Job: carry one side of a tilting camera pod in its fork and turn it by belt. Distances run outward from the pod's middle.

The pod offers a 10 mm bore from 17 to 24.5 and an M3 set screw from the front at 19.5. An O-ring must seal that bore. The fork's cheek holds two four-lobed seals for a 12 mm shaft between 25.4 and 29.8, then a bearing, 12 x 18 x 4, from 30.5 to 34.5, whose inner ring is 13.6 across. With pod, seals and bearing in place, the part is pushed in from outside.

Outside the bearing runs a 3GT belt, 3 mm wide, from a 16-tooth pulley. The pod must turn at half that pulley's speed. The cheek's cover stands at 39, and a radius of 23 is free.

The belt pulls with 37 N at most, or 0.56 N m on the pod. Sewage reaches the seals from 10 m of water. 150 a year.

Half speed from 16 teeth means 32. I cut those teeth on the trunnion itself, because a separate pulley would need its own fastening in the 4.5 mm between bearing and cover. The toothed part is 3.3 mm wide behind a 0.5 mm flange and ends at 38.6.

Seal wear asks for a hard, rustproof land, so the part is stainless 420: turned, its teeth and flat milled, then hardened and ground.

The order of fitting shapes the shank. The first 7.6 mm are just under 10 mm across and pass seals and bearing untouched. A ramp from 11.2 to 12 mm then opens the seals onto the land. A 13.6 mm shoulder meets only the bearing's inner ring, and the pulley's flange stands 0.3 mm off the cheek.

In the pod, an O-ring groove at 22.7 keeps water from the bore. The set screw bears on a flat 4.2 mm from the axis, which passes on the torque and stops the shank sliding out.

The model, in build123d:

```python
"""Drive trunnion."""

from math import cos, hypot, pi, radians, sin, tan
from build123d import *

LEAD_IN = 0.4
GROOVE_W = 2
ROD_GROOVE = 2.4  # a rod's groove is this much smaller than its bore
CHEEK_FLOOR = 34.5
PAN_BEARING = (12, 13.6, 18, 4)
GLAND_FROM = 24.8
TRUNNION_LAND, TRUNNION_D, TRUNNION_RAMP = PAN_BEARING[0] - 0.02, 10, (11.2, 0.75)  # the thin end passes bearing and seals untouched
BELT_PITCH = 3
BELT_LINE = 0.38
BELT_GROOVE, BELT_FLARE, BELT_TIP = (0.9, 1.17), 9, 0.3  # a 3GT groove: radius and depth, the flanks' angle, the tips' radius
POD_PULLEY_TEETH = 32
PULLEY_GAP = 0.3
PULLEY_FLANGE = 0.5
PULLEY_W = 3.3
TRUNNION_SCREW = 19.5
TRUNNION_FLAT = 4.2
TRUNNION_SEAL = 22.7
CAMERA_ROOM = (34, 34)


def half_section(*corners, broken=chamfer):
    """The half section of a round piece. A corner is (diameter, z), or (diameter, z, size) where it is broken."""
    with BuildSketch(Plane.XZ) as outline:
        Polygon(*[(corner[0] / 2, corner[1]) for corner in corners], align=None)
        for d, z, *edge in corners:
            if edge:
                broken(outline.vertices().sort_by_distance((d / 2, z, 0))[0], edge[0])
    return outline.sketch


def rod_groove(d, bore, z):
    """The four corners, with z rising, of an O-ring groove at z on a rod of diameter d."""
    low, high, root = z - GROOVE_W / 2, z + GROOVE_W / 2, bore - ROD_GROOVE
    return (d, low), (root, low), (root, high), (d, high)


def pulley_d(teeth):
    return BELT_PITCH * teeth / pi - 2 * BELT_LINE


def pulley_outline(teeth):
    (radius, depth), flare, rim = BELT_GROOVE, radians(BELT_FLARE), pulley_d(teeth) / 2
    foot, top = (-radius * sin(flare), radius * cos(flare)), (radius, radius / cos(flare) + radius * tan(flare))
    with BuildSketch() as groove:
        with BuildLine():
            flanks = Polyline(foot, top, (top[0], -top[1]), (foot[0], -foot[1]))
            ThreePointArc(flanks @ 1, (-radius, 0), flanks @ 0)
        make_face()
    with BuildSketch() as outline:
        Circle(rim)
        with PolarLocations(rim + radius - depth, teeth):
            add(groove.sketch, mode=Mode.SUBTRACT)
        fillet([v for v in outline.vertices() if hypot(v.X, v.Y) > rim - 0.001], BELT_TIP)
    return outline.sketch


def trunnion_shank(bore, end):
    """The corners of a trunnion from inside the pod to its shoulder on the bearing; z is the distance from the centre plane.
    A ramp opens the seals onto the land, which is hardened and ground."""
    d, start, step, (foot, ramp) = TRUNNION_D - 0.02, CAMERA_ROOM[0] / 2, GLAND_FROM - 0.2, TRUNNION_RAMP
    return ((bore, start), (d, start, LEAD_IN), *rod_groove(d, TRUNNION_D, TRUNNION_SEAL), (d, step), (foot, step), (TRUNNION_LAND, step + ramp), (TRUNNION_LAND, CHEEK_FLOOR),
            (PAN_BEARING[1], CHEEK_FLOOR), (PAN_BEARING[1], CHEEK_FLOOR + PULLEY_GAP), (end, CHEEK_FLOOR + PULLEY_GAP))


def screw_flat():
    with Locations((-TRUNNION_FLAT - 2, 0, TRUNNION_SCREW)):
        Box(4, TRUNNION_D, 3.4, mode=Mode.SUBTRACT)


TEETH_OUT = CHEEK_FLOOR + PULLEY_GAP + PULLEY_FLANGE

flange = pulley_d(POD_PULLEY_TEETH) + 2
with BuildPart() as trunnion:
    revolve(half_section(*trunnion_shank(0, flange), (flange, TEETH_OUT), (0, TEETH_OUT)))
    extrude(Plane.XY.offset(TEETH_OUT) * pulley_outline(POD_PULLEY_TEETH), PULLEY_W)
    screw_flat()

result = trunnion.part
```
